- Each corner of a 285 kg plasma cleaner cabinet stands on a levelling caster. This part joins the caster to the cabinet's frame.
- Datum: the frame's outer corner, at its underside. A 40 x 40 x 2 mm steel tube post stands in the corner. Two tube rails, 40 mm wide, run from it along both outer faces. All end level at the bottom and have 2.5 mm corner radii. In the finished frame nobody can reach inside them.
- Caster: plate 73 x 73 mm, 4 mm thick, with four 6.6 mm holes for M6 on a 58 mm square. Its middle lies 40 mm from both outer faces. It is fitted from below.
- Load: on an uneven floor two diagonal casters may carry everything, 285 x 9.81 / 2 = 1400 N each. The wheel stands up to 36 mm to any side of the swivel, which adds 50 N·m.
- 240 a year, for indoor use.

The caster needs a firm seat under three tubes, and it can only be screwed on from below. Three of its four holes lie under closed tubes, where no nut can be held, so the part itself is tapped M6. Threads in the 2 mm tube wall would have only two turns.

I make it a flat plate of S235, 80 x 80 x 10 mm, laser-cut and welded to the frame. At 80 mm it covers the caster's plate and reaches 40 mm under each rail, so it ties post and rails together. In 10 mm, a 12 mm screw passes the caster's 4 mm plate, holds in 8 mm of thread and stops 2 mm short of the rails.

The tilting moment pulls on two screws at a time: 50 000 / 58 / 2 = 430 N each, which is little for M6.

The corners have the tubes' 2.5 mm radius, so the outside stays flush. The threads are cut after welding, so heat and spatter cannot spoil them.

The model, in build123d:

```python
"""Caster pad. Origin in the middle of its underside, z up; the frame's outer corner lies at (-40, -40, 10)."""

from build123d import *

Z = Vector(0, 0, 1)
BOTH = (-1, 1)
TUBE_R = 2.5
CASTER_HOLES = 58
PAD, PAD_T = 80, 10


def at(point, z=Z, x=None):
    """A place with its own z axis, and x axis if that matters."""
    return Plane(origin=point, x_dir=x, z_dir=z).location


def corners(a, b, u=0, v=0):
    """The corners of a rectangle a x b about (u, v)."""
    return [(u + i * a / 2, v + j * b / 2) for j in BOTH for i in BOTH]


def rod(d, length, starts=((0, 0, 0),), along=Z, mode=Mode.ADD):
    with Locations(*[at(p, along) for p in starts]):
        Cylinder(d / 2, length, align=(Align.CENTER, Align.CENTER, Align.MIN), mode=mode)


def drill(d, depth, mouths=((0, 0, 0),), along=Z):
    rod(d, depth, mouths, along, Mode.SUBTRACT)


def slab(a, b, radius, z, middles=((0, 0),), plane=Plane.XY, mode=Mode.ADD):
    """A rectangle with round corners, extruded over z."""
    z0, z1 = z if isinstance(z, tuple) else (-z / 2, z / 2)
    with BuildSketch(plane.offset(z0)) as sketch:
        with Locations(*middles):
            RectangleRounded(a, b, radius)
    extrude(sketch.sketch, z1 - z0, dir=plane.z_dir, mode=mode)


with BuildPart() as pad:
    slab(PAD, PAD, TUBE_R, (0, PAD_T))
    drill(6, PAD_T, corners(CASTER_HOLES, CASTER_HOLES))

result = pad.part
```
